Eight gripping slips are wedged outward by this sliding ring, whose front face also squeezes a rubber seal. Measure from that face.

- The seal needs a flat face 136 mm across.
- Body inside: 92 mm diameter to 5 mm behind the face, 86 mm beyond. The ring slides 22 mm forward and must then stop on the body's step.
- A retaining ring, 90 mm outside, stops it at 68 mm.
- Slips, 45° apart, ride a taper of 17.5° half-angle that narrows rearward through 109.5 mm diameter at 53 mm.
- Each slip has a headed key square to the taper: neck 8.44 mm, head 12.4 x 2.2 mm, its underside 2.7 mm below the taper. The key starts at 64 mm, must be stopped at 19 mm, and pulls the slip in on release. It enters from the rear.
- Thrust to the slips: up to 233 kN. They must never lock on the taper.
- Quantity: 12 a year, for wet oil or gas lines.

At a friction of 0.1, thrust of 233 kN on this taper squeezes the ring inward with about 545 kN, near 115 MPa of mean hoop stress before the slots are counted. Hardened and tempered 42CrMo4 carries that. The ring is turned from hollow bar, then indexed eight times for milling.

The bore is 92.2 mm to a depth of 27 mm and 86.2 mm behind. That step starts 22 mm from the body's, so the two meet at the end of travel. An 11 mm cylindrical land backs the seal before the taper begins.

T-slots, 9 mm wide at the top and 13 mm below, run out at the small end to let the keys in. Their closed ends stop the keys at 19 mm. Each slot is 5.2 mm deep and leaves about 1.5 mm beneath it at the small end. A 5 mm hole brings grease to the room between the steps. The taper locks only above tan 17.5° = 0.315 friction, so it takes bonded PTFE.

The part in FreeCAD (millimetres):

```python
"""Cone."""

import math
import FreeCAD as App
import Part
from FreeCAD import Vector

EDGE = 0.5
FIT = 0.06  # clearance of pilots, taken off the shaft
RING_W = 12
CAP_LIP = 5
HEAD_T = 11
PACKER_W = 57
CONE_D, CONE_LAND, CONE_L, CONE_ANGLE = 136, 11, 68, 17.5
SLIPS = 8
SLIP_Z = 138
HEAD_Z = CAP_LIP + RING_W
PACKER_Z = HEAD_Z + HEAD_T
CONE_Z = PACKER_Z + PACKER_W
SLIP_STROKE, SQUEEZE = 45, 22  # the slips' travel, to a reach of 158.4 across, and the cone's
SLOPE = math.tan(math.radians(CONE_ANGLE))
SLIP_ANGLES = [k * 360 / SLIPS for k in range(SLIPS)]
PACKER_SEAT_D = 92
PACKER_SEAT_END = 90
BODY_D = 86
CONE_PLAY = 0.2
SLOT_W, SLOT_LIP, SLOT_HEAD_W, SLOT_DEPTH = 9, 2.5, 13, 5.2
GREASE_D, GREASE_Z, GREASE_ANGLE, GREASE_DEPTH = 5, 25, -22.5, 26
KEY_Z = 11
KEY_SEAT_D = 8.5
KEY_NECK_D = KEY_SEAT_D - FIT


def sin(degrees):
    return math.sin(math.radians(degrees))


def cos(degrees):
    return math.cos(math.radians(degrees))


def polar(radius, angle, z=0):
    return Vector(radius * cos(angle), radius * sin(angle), z)


def chamfered(section):
    """The section with each chamfer drawn out as two points."""
    points = []
    for before, here, after in zip(section[-1:] + section[:-1], section, section[1:] + section[:1]):
        corner = Vector(here[0] / 2, 0, here[1])
        if len(here) == 2:
            points.append(corner)
            continue
        size = here[2]
        for other in (before, after):
            way = (Vector(other[0] / 2, 0, other[1]) - corner).normalize() * size
            points.append(corner + way)
    return points


def half_section(section):
    points = chamfered(section)
    return Part.Face(Part.makePolygon(points + points[:1]))


def cone_r(z):
    """The cone's radius at z from its large end."""
    return CONE_D / 2 - (z - CONE_LAND) * SLOPE


def on_cone(radius, angle, z):
    """A place on the taper: z is its normal, x points down the slope."""
    turn = App.Rotation(Vector(0, 0, 1), angle) * App.Rotation(Vector(0, 1, 0), 90 - CONE_ANGLE)
    return App.Placement(polar(radius, angle, z), turn)


CONE_STEP = PACKER_SEAT_END + SQUEEZE - CONE_Z  # meets the body's step at full squeeze
CONE_SECTION = [(PACKER_SEAT_D + CONE_PLAY, 0, EDGE), (CONE_D, 0, EDGE), (CONE_D, CONE_LAND), (2 * cone_r(CONE_L), CONE_L, EDGE), (BODY_D + CONE_PLAY, CONE_L, 0.3),
                (BODY_D + CONE_PLAY, CONE_STEP, EDGE), (PACKER_SEAT_D + CONE_PLAY, CONE_STEP)]
KEY_SET_Z = SLIP_Z - SLIP_STROKE + KEY_Z - CONE_Z
KEY_SHIFT = App.Placement(Vector((KEY_NECK_D - SLOT_W) / 2, 0, 0), App.Rotation())
SLOT_ENDS = [on_cone(cone_r(KEY_SET_Z), a, KEY_SET_Z) * KEY_SHIFT for a in SLIP_ANGLES]  # the key stops here at full rise
SLOT_L = (CONE_L - KEY_SET_Z) / cos(CONE_ANGLE) + SLOT_W
GREASE_HOLE = App.Placement(polar(cone_r(GREASE_Z), GREASE_ANGLE, GREASE_Z), SLOT_ENDS[0].Rotation)  # drilled in the first slot's setting


def slot(width, top, bottom):
    """A round-ended slot from the origin along -x, from top down to the depth bottom."""
    r = width / 2
    z = -bottom
    wire = Part.Wire([
        Part.LineSegment(Vector(-SLOT_L, -r, z), Vector(0, -r, z)).toShape(),
        Part.Arc(Vector(0, -r, z), Vector(r, 0, z), Vector(0, r, z)).toShape(),
        Part.LineSegment(Vector(0, r, z), Vector(-SLOT_L, r, z)).toShape(),
        Part.Arc(Vector(-SLOT_L, r, z), Vector(-SLOT_L - r, 0, z), Vector(-SLOT_L, -r, z)).toShape(),
    ])
    return Part.Face(wire).extrude(Vector(0, 0, top + bottom))


def slot_flare():
    """The 45 degree flare at the slot's mouth, open at the cone's small end."""
    low, high = SLOT_W / 2, SLOT_W / 2 + 2 * EDGE
    end = Part.makeCone(low, high, 2 * EDGE, Vector(0, 0, -EDGE), Vector(0, 0, 1), 180)
    end.rotate(Vector(0, 0, 0), Vector(0, 0, 1), -90)
    profile = Part.makePolygon([Vector(0, -low, -EDGE), Vector(0, low, -EDGE), Vector(0, high, EDGE),
                                Vector(0, -high, EDGE), Vector(0, -low, -EDGE)])
    run = Part.Face(profile).extrude(Vector(-SLOT_L, 0, 0))
    return end.fuse(run).removeSplitter()


cone = half_section(CONE_SECTION).revolve(Vector(0, 0, 0), Vector(0, 0, 1), 360)

neck = slot(SLOT_W, 1, SLOT_DEPTH)
head = slot(SLOT_HEAD_W, -SLOT_LIP, SLOT_DEPTH)
t_slot = neck.fuse(head).removeSplitter()
cone = cone.cut([t_slot.transformed(end.toMatrix()) for end in SLOT_ENDS])

flare = slot_flare()  # the slots' edges are broken
cone = cone.cut([flare.transformed(end.toMatrix()) for end in SLOT_ENDS])

grease = Part.makeCylinder(GREASE_D / 2, GREASE_DEPTH + 2, Vector(0, 0, -GREASE_DEPTH))
cone = cone.cut(grease.transformed(GREASE_HOLE.toMatrix()))

result = cone.removeSplitter()
Part.show(result)
```
